- Holds a dry sleeve bearing on a rail and carries one corner of a robot carriage.
- Datum: the rail's axis, at the housing's middle.
- Bearing: 23 mm outside, 45 mm long, open at one side, with a 3.8 mm peg on top at its middle.
- Rail: its neck leaves the round inboard and downward; its foot reaches from 4 to 31 mm inboard, its top 10.5 below the axis.
- Carriage plate: underside 16 above the axis, edge 26 outboard. M8 screws at 17 outboard, ±13.5 along the rail.
- Half the housings are located by two 4 mm pins, standing 6 mm out of the plate at 11.5 inboard and 17 outboard.
- A rubber pad, 9 x 23 x 3, sits on the end that meets the stop, at the outboard edge.
- A tray's edge runs 21 below the axis.
- Load 300 N in any direction across the rail.
- Quantity: 2,400 a year.

The section is the same from end to end, so it is extruded in 6063-T6 and sawn to 45 mm. The 23 mm bore is then cut to size, because the bearing's running fit depends on it.

The outline is a block with its inner lower quadrant missing, which lets the rail's neck and foot through. The outboard leg reaches 18 mm below the axis, 3 above the tray.

Two M8 threads, 15 deep, stand beside the bore with 1.5 mm of metal between. For the pins there is one round hole and one slot, 5 x 4.02, that points at it. The slot absorbs scatter in the pins' spacing and still stops the housing turning. A 4 mm hole on top catches the bearing's peg.

Both ends have a 2 mm deep pocket for the rubber pad, so one housing serves at every corner.

The model, in build123d:

```python
"""Bearing housing."""

from build123d import *

PITCH = {3: 0.5, 4: 0.7, 5: 0.8, 6: 1, 8: 1.25}
CORE = {3: 2.5, 4: 3.3, 5: 4.2, 6: 5, 8: 6.8}
RUN_OUT = 3  # pitches of drilled hole under a blind thread
DOWEL_D = 4
DOWEL_DEEP = 6.5
DOWEL_PILOT = 3.8
DOWEL_RUN_OUT = 0.8
DOWEL_SLOT_L, DOWEL_SLOT_W = 5, 4.02  # the second dowel of a pair stands in a slot that points at the first
LEAD_IN = 0.5
RAIL_X = 100
END_W = 252
CARRIAGE_W = END_W
HOUSING_L, HOUSING_IN, HOUSING_TOP, HOUSING_BOTTOM, HOUSING_LIP = 45, -16, 16, -18, -2
HOUSING_OUT = CARRIAGE_W / 2 - RAIL_X
HOUSING_BORE, HOUSING_SCREW_X, HOUSING_SCREW_Y, HOUSING_THREAD = 23, 17, 13.5, 15
HOUSING_DOWEL_XS = (-11.5, HOUSING_SCREW_X)
BUFFER_W = 9
BUFFER_H = 23
BUFFER_R = 6
BUFFER_DEEP = 2
PEG_HOLE = 4
Y = Vector(0, 1, 0)
Z = Vector(0, 0, 1)
DOWN = (Align.CENTER, Align.CENTER, Align.MAX)
ALONG_Y = Plane.XZ  # sketches in x and z; the normal is -y


def facing(normal, points):
    """Places for holes that enter a face with this outward normal."""
    return Locations(*[Plane(origin=p, z_dir=normal).location for p in points])


def drill(d, depth):
    Cylinder(d / 2, depth, align=DOWN, mode=Mode.SUBTRACT)


def tap(m, depth, run_out=RUN_OUT):
    """A blind thread over its drilled run-out."""
    drill(m, depth)
    drill(CORE[m], depth + run_out * PITCH[m])


def dowel_hole(run_out=DOWEL_RUN_OUT):
    """Reamed, over the end of its pilot hole."""
    drill(DOWEL_D, DOWEL_DEEP)
    drill(DOWEL_PILOT, DOWEL_DEEP + run_out)


def seat(d, depth, lead_in=LEAD_IN):
    """A fitted bore with its lead-in."""
    drill(d, depth)
    Cone(d / 2, d / 2 + lead_in, lead_in, align=DOWN, mode=Mode.SUBTRACT)


def rounded(w, h, r, at=(0, 0)):
    with BuildSketch() as outline:
        with Locations(at):
            RectangleRounded(w, h, r)
    return outline.sketch


def dowel_slot(angle):
    """Holds its dowel across the line of the pair, and leaves it 0.5 each way along that line."""
    with BuildSketch() as outline:
        SlotOverall(DOWEL_SLOT_L, DOWEL_SLOT_W, rotation=angle)
    return outline.sketch


def housing_section(bore=HOUSING_BORE):
    with BuildSketch() as section:
        Polygon((HOUSING_LIP, HOUSING_LIP), (HOUSING_LIP, HOUSING_BOTTOM), (HOUSING_OUT, HOUSING_BOTTOM), (HOUSING_OUT, HOUSING_TOP), (HOUSING_IN, HOUSING_TOP), (HOUSING_IN, HOUSING_LIP), align=None)
        fillet(section.vertices(), 0.8)
        Circle(bore / 2, mode=Mode.SUBTRACT)
    return section.sketch


def buffer_pocket(play=0):
    """Open toward the carriage's side."""
    return rounded(4 * BUFFER_W - 2 * play, BUFFER_H - 2 * play, BUFFER_R - play, (HOUSING_OUT + BUFFER_W, 0))


with BuildPart() as housing:
    extrude(ALONG_Y * housing_section(), HOUSING_L / 2, both=True)
    for s in (-1, 1):
        extrude(ALONG_Y.offset(-s * HOUSING_L / 2) * buffer_pocket(), BUFFER_DEEP, dir=-s * Y, mode=Mode.SUBTRACT)
        with facing(s * Y, [(0, s * HOUSING_L / 2, 0)]):
            seat(HOUSING_BORE, 1)
    with facing(Z, [(HOUSING_SCREW_X, s * HOUSING_SCREW_Y, HOUSING_TOP) for s in (-1, 1)]):
        tap(8, HOUSING_THREAD)
    datum, second = [(x, 0, HOUSING_TOP) for x in HOUSING_DOWEL_XS]
    with facing(Z, [datum]):
        dowel_hole()
    extrude(Pos(second) * dowel_slot(0), -DOWEL_DEEP, mode=Mode.SUBTRACT)
    with facing(Z, [(0, 0, HOUSING_TOP)]):  # takes the liner's peg
        drill(PEG_HOLE, HOUSING_TOP)

result = housing.part
```
